This part leads air from a robot's dust bin to the inlet under its fan, and hangs the blower. Datum: fan axis at the underside of the fan casing, x outward, y forward; depths go down.

The bin's port is 44.5 × 8.5 mm, y −30 to 14.5, depth 1.2 to 9.7. Its foam gasket has 3 mm lands and needs a flat face running from (−40.6, 31.4) to (−32.4, −46), a 6° slant. Above the port, the edge of the casing's 1.8 mm bottom plate stands flush with that face and carries the rest of the land. The casing covers this part up to the line (24, 31.4), (38.5, 1), (38.5, −10), (4, −46). Its 2.9 mm screws come down 8 mm at (−27, 27), (−24, −28.6) and (34.7, −3).

Rubber mounts at (−16, 25), (19, 25) and (28, −11) have a 6.4 mm neck and a 1.8 mm groove, from 10.9 to 12.7 mm down. A tank plug lies at 13.2 mm. Suction reaches 6,000 Pa. The fan must stay quiet. 200,000 a year.

The casing serves as the roof, so the duct is an open tray, 12.7 mm deep, moulded in ABS. That leaves 10.9 mm of height for the air and 0.5 mm over the tank's plug.

The grooves of the rubber mounts set the floor at 1.8 mm, and it is enough. 6,000 Pa over roughly 5,000 mm² pulls with 30 N, about 3 MPa in a plate of this span. The mounts button into 6.4 mm holes, so no screw joins the blower rigidly to the robot.

One wall follows the 6° slant, so the gasket meets it flat and comes away without wiping. The port goes through that wall with 2.5 mm corner radii. It is the only feature that needs a slide in the mould.

Three 6.2 mm bosses stand inside the tray, cored right down to the floor, which avoids sink marks and gives the screws their 8 mm. The outer corners are rounded by 5 mm.

CAD program (CadQuery, mm):

```python
"""Fan duct. It is built about the fan's axis with z up from its own underside, 12.7 below the brief's datum.
The constants of place are measured from the robot's middle, at floor level; only VOLUTE_SCREW_POLAR gives radius and angle about the fan's axis."""

import math
import cadquery as cq

DRAFT = 1.0  # degrees
THIN_WALL = 1.8
ST29 = {"pilot": 2.3, "boss": 6.2}  # thread-forming screws
PIN_TAPER = 0.02
GASKET_T = 3.5
FAN_AT = (88, -77)
DUCT_Z = 29.3
VOLUTE_Z = 42
PORT_Y = (-107, -62.5)
PORT_Z = (32.3, 40.8)
PORT_X = 46.7
PORT_SLANT = 6
DUCT_PLAN = [(112, -45.6), (126.5, -76), (126.5, -87), (92, -123)]
DUCT_SCREWS = [(72, -52), (107, -52), (116, -88)]
GROMMET_D = (4.4, 6.4, 8.4)
VOLUTE_SCREW_POLAR = [(38.2, 135), (37.3, 230), (34.8, 355)]


def polar(radius, angle):
    return radius * math.cos(math.radians(angle)), radius * math.sin(math.radians(angle))


def lean(depth):
    return abs(depth) * math.tan(math.radians(DRAFT))


def duct_face_x(y):
    """The x of the duct's slanted port face at y."""
    slant = math.radians(PORT_SLANT)
    return PORT_X + (PORT_Y[1] - y) * math.tan(slant) + (GASKET_T - 1) / math.cos(slant)


VOLUTE_SCREWS = [polar(*place) for place in VOLUTE_SCREW_POLAR]

high, mounts = VOLUTE_Z - DUCT_Z, [(x - FAN_AT[0], y - FAN_AT[1]) for x, y in DUCT_SCREWS]

# Outline at the open top, from which the walls narrow downward
face = [(duct_face_x(y), y) for y in (DUCT_PLAN[0][1], DUCT_PLAN[-1][1])]
outline = cq.Wire.makePolygon(
    [cq.Vector(x - FAN_AT[0], y - FAN_AT[1], high) for x, y in face + DUCT_PLAN[::-1]], close=True
)
outline = outline.fillet2D(5, [corner for corner in outline.Vertices() if corner.X > 0])

duct = cq.Workplane("XY").add(outline).toPending().extrude(-high, taper=DRAFT)
cavity = (
    cq.Workplane("XY")
    .add(outline.offset2D(-THIN_WALL))
    .toPending()
    .extrude(-(high - THIN_WALL), taper=DRAFT)
)
duct = duct.cut(cavity)

# Screw bosses, cored down to floor
root, floor, lead = 1, 1.5, 0.3
post = cq.Solid.makeCone(
    ST29["boss"] / 2 + lean(high - root), ST29["boss"] / 2, high - root, cq.Vector(0, 0, root)
)
r = ST29["pilot"] / 2
end_r = (ST29["pilot"] - PIN_TAPER * (high - floor)) / 2
pin = (
    cq.Workplane("XZ")
    .polyline([(0, high), (r + lead, high), (r, high - lead), (end_r, floor), (0, floor)])
    .close()
    .revolve(360, (0, 0, 0), (0, 1, 0))
    .val()
)
screws = cq.Workplane("XY").pushPoints(VOLUTE_SCREWS)
duct = duct.union(screws.eachpoint(lambda place: post.moved(place)))
duct = duct.cut(screws.eachpoint(lambda place: pin.moved(place)))

# Port from the bin, narrowing inward to the sizes given
port_depth = 10.5
grow = lean(port_depth)
port_section = (
    cq.Sketch()
    .rect(PORT_Y[1] - PORT_Y[0] + 2 * grow, PORT_Z[1] - PORT_Z[0] + 2 * grow)
    .vertices()
    .fillet(2.5 + grow)
)
port = (
    cq.Workplane(
        "YZ",
        origin=(PORT_X - FAN_AT[0], sum(PORT_Y) / 2 - FAN_AT[1], sum(PORT_Z) / 2 - DUCT_Z),
    )
    .placeSketch(port_section)
    .extrude(port_depth, taper=DRAFT)
)
duct = duct.cut(port)

# Grommet holes in the floor
grommets = cq.Workplane("XY", origin=(0, 0, -1)).pushPoints(mounts).circle(GROMMET_D[1] / 2).extrude(3)
duct = duct.cut(grommets)

result = duct
```
